A robot arm gets its supply through a 12-pin panel socket low in its round pedestal. This part holds the socket. Measure from the pedestal's axis and the floor's top face.

The floor is a flat ring, open inside 63 mm radius. It has two M3 threads 66 mm out toward the window, 15 mm to each side of the centre line. The socket's axis is level, 22 mm up, and points out through the window, which is 102 mm wide. Toward its inner end the socket has a 24 mm flange. In front of that come 13 mm of M20 × 1 thread, with a nut 23 mm across flats and 2 mm thick. The thread should end about level with the pedestal's outside, at 90 mm, so that the plug's ring can be turned.

Expect a 50 N tug outward on the lead. Dry room, five a year.

The tug gives 50 × 22 = 1,100 N mm at the floor. A flat foot and an upright panel in one piece take that, so I laser-cut 2 mm 5052 sheet and bend it once, with a 2 mm inner radius. Five a year need no tool of their own.

The foot is 44 mm wide and 22 mm long and points inward. An outward pull then tips the bracket on its heel, and the screws hold it 10 mm behind, with 55 N each. Through the two 3.4 mm holes the section is 37.2 × 2²/6 = 24.8 mm³, so even the whole moment there would give only 44 MPa, far below the sheet's yield.

The panel's inner face stands 78 mm from the axis, so the 13 mm thread ends at 91 mm. The panel is 38 mm high, which keeps the nut's corners, at 35.3 mm, on the sheet. The flange's lower edge is at 10 mm, clear of the bend, which ends at 4 mm. The socket's hole is 20.2 mm.

The model, in CadQuery:

```python
"""Socket bracket. x = 0 is the panel's outer face, 80 mm from the pedestal's axis, and x points inward to that axis; z = 0 is the floor's top face."""

import cadquery as cq

CLEAR = {3: 3.4, 4: 4.5, 5: 5.5, 6: 6.6}
SOCKET_Z = 22
SOCKET_HOLE = 20.2
BRACKET_W, BRACKET_H, BRACKET_L, BRACKET_T, BRACKET_BEND, BRACKET_HOLES = 44, 38, 22, 2, 2, ((14, -15), (14, 15))

bracket = (
    cq.Workplane("XZ")
    .polyline([(0, 0), (BRACKET_L, 0), (BRACKET_L, BRACKET_T), (BRACKET_T, BRACKET_T), (BRACKET_T, BRACKET_H), (0, BRACKET_H)])
    .close()
    .extrude(BRACKET_W / 2, both=True)
    .edges(cq.selectors.NearestToPointSelector((BRACKET_T, 0, BRACKET_T)))
    .fillet(BRACKET_BEND)
    .edges(cq.selectors.NearestToPointSelector((0, 0, 0)))
    .fillet(BRACKET_BEND + BRACKET_T)
)
bracket = bracket.cut(
    cq.Workplane("XY").pushPoints(BRACKET_HOLES).circle(CLEAR[3] / 2).extrude(BRACKET_T)
)
bracket = bracket.cut(
    cq.Workplane("YZ").center(0, SOCKET_Z).circle(SOCKET_HOLE / 2).extrude(BRACKET_T)
)

result = bracket
```
